Background: the rear end of a linear actuator must join the machine's pin to the load brake inside, through a cast cover. Distances run forward from the pin's axis.

- Pin 12 mm, on which the actuator swings; fork cheeks 26 mm apart, 15 mm free behind the pin.
- Cover wall from 21.6 to 28.1 mm, bore 28.06 mm, with a recess inside for a 28 x 2 mm O-ring. The cover goes on over the eye and is secured from outside.
- Two cheeks inside the cover, 45.7 mm apart along the pin's direction, reach to 32.1 mm and can take the brake's 15 N m.
- Brake: 40 mm across. One friction disc seats at 33.1 mm, with two 4 mm pegs, 1.5 mm long, at 10.5 mm radius. A closing ring with an M45 x 1.5 thread and a 43 mm pilot, 7.5 mm long in all, must stop at 65.35 mm.
- The screw's 10 mm tail ends at 25.1 mm and needs support.
- Room inside: 52 mm across.
- Load 18 kN, push or pull. Wet outside; 30,000 a year.

I make eye, neck and cup in one piece, so that the load crosses no joint between cup and pin. It is turned from 42CrMo4 as sold, at 30 HRC, and nickel plated against the wet.

The eye is a 25.4 mm round with a 12.2 mm cross hole. Its net section is 209 mm², so 18 kN gives 86 MPa. Its end is turned to a ball of 13.4 mm radius about the middle of the pin hole, so that it swings 1.6 mm clear of the fork. A flat end, even with a 1 mm bevel, would have its edge 17.8 mm from the pin's axis, with 15 mm free, and meet the fork at 8.6°. The ball leaves 124 mm² behind the pin, which a pull of 18 kN shears on two planes at 72 MPa. The neck is threaded M28 x 1.5, larger than the eye, so that a nut can pass over the eye and clamp the cover. The thread reaches no further forward than 25 mm, because the O-ring seals on the plain neck in front of it.

The cup is 49 mm outside and 41 mm inside. At its mouth come the M45 thread and a 43.04 mm pilot bore, ending at a shoulder that stops the closing ring. The wall under the thread carries 18,000 / 295 = 61 MPa.

Two flats, 45 mm apart, meet the cover's cheeks. The 5 mm floor has two 4.3 mm holes for the disc's pegs, and a 12 mm bore in its middle, 10 mm deep, takes a bush for the screw's tail.

The model, in OpenSCAD:

```openscad
// Rear adapter. Eye, M28 x 1.5 neck and the cup that holds the brake; z = 0 at the cup's rim,
// 72.85 mm forward of the pin's axis, and z runs back towards the eye.
// Names in _X are stations that run the same way, with the pin at 71.6.

$fn = 96;

SEAT_X = 50;
PIN_HOLE = 12.2;
REAR_EYE_D = 25.4;
REAR_EYE_REACH = 21.6;
REAR_EYE_END = 13.4;
NECK_D = 28;
NUT_L = 6.5;
REAR_PIN_X = SEAT_X + REAR_EYE_REACH;
END_D = 10;
CUP_D = 49;
CUP_BORE = 41;
CUP_THREAD = 45;
CUP_PILOT = 43;
CUP_AF = 45;
CUP_BEVEL = 3.5;
CUP_FLOOR_X = 38.5;
CUP_FLOOR = 5;
DRUM_L = 9.2;
HUB_GAP = 0.2;
END_FLOAT = 0.25;
DISC_L = 2;
PEG_R = 10.5;
PEG_D = 4;
PEG_L = 1.5;
PEG_HOLE = PEG_D + 0.3;
PEG_HOLE_L = PEG_L + 0.5;
RETAINER_L = 7.5;
CUP_THREAD_L = 5.7;
TAIL_BUSH_L = 8;
SCREW_BUSH_WALL = 1;
THRUST_HUB_X = CUP_FLOOR_X - DISC_L - 2 * DRUM_L - HUB_GAP;
STACK_X = THRUST_HUB_X - HUB_GAP - DRUM_L - END_FLOAT - DISC_L;  // the retainer seats on a shoulder here
CUP_X = STACK_X - RETAINER_L;
CUP_SEAT_X = CUP_FLOOR_X + CUP_FLOOR;
RUNNING = 0.04;
eps = 0.01;

// A solid of revolution about z through [diameter, z] points.
module turned(points) {
    rotate_extrude()
        polygon([for (p = points) [p[0] / 2, p[1]]]);
}

// Two holes for a friction disc's pegs, from z = 0 upward.
module peg_holes() {
    for (a = [90, 270])
        rotate([0, 0, a])
            translate([PEG_R, 0, -eps])
                cylinder(d = PEG_HOLE, h = PEG_HOLE_L + eps);
}

floor = CUP_FLOOR_X - CUP_X;
seat = CUP_SEAT_X - CUP_X;
neck = SEAT_X + NUT_L + 1 - CUP_X;
pin = REAR_PIN_X - CUP_X;
end = pin + REAR_EYE_END;
bush = END_D + 2 * SCREW_BUSH_WALL;
pilot = CUP_PILOT + RUNNING;

module adapter() {
    difference() {
        turned([
            [CUP_THREAD, 0], [CUP_D - 1, 0], [CUP_D, 0.5],
            [CUP_D, seat - CUP_BEVEL], [CUP_D - 2 * CUP_BEVEL, seat],
            [NECK_D, seat], [NECK_D, neck - 0.8], [REAR_EYE_D, neck],
            [REAR_EYE_D, end + 1], [0, end + 1],  // the ball below cuts this back to end
            [0, floor + TAIL_BUSH_L + 2], [bush, floor + TAIL_BUSH_L + 2], [bush, floor],
            [CUP_BORE, floor], [CUP_BORE, RETAINER_L],
            [pilot, RETAINER_L], [pilot, CUP_THREAD_L], [CUP_THREAD, CUP_THREAD_L]
        ]);

        translate([0, 0, floor])
            peg_holes();

        for (side = [-1, 1])
            translate([side * (CUP_AF + 10) / 2, 0, floor + 0.5 + CUP_FLOOR / 2])
                cube([10, CUP_D, CUP_FLOOR], center = true);

        translate([0, 0, pin])
            rotate([0, 90, 0])
                cylinder(d = PIN_HOLE, h = CUP_D, center = true);

        // The eye ends in a ball about the middle of the pin hole, so that it can swing in the fork.
        translate([0, 0, pin])
            difference() {
                cylinder(d = CUP_D, h = CUP_D);
                sphere(r = REAR_EYE_END);
            }
    }
}

adapter();
```
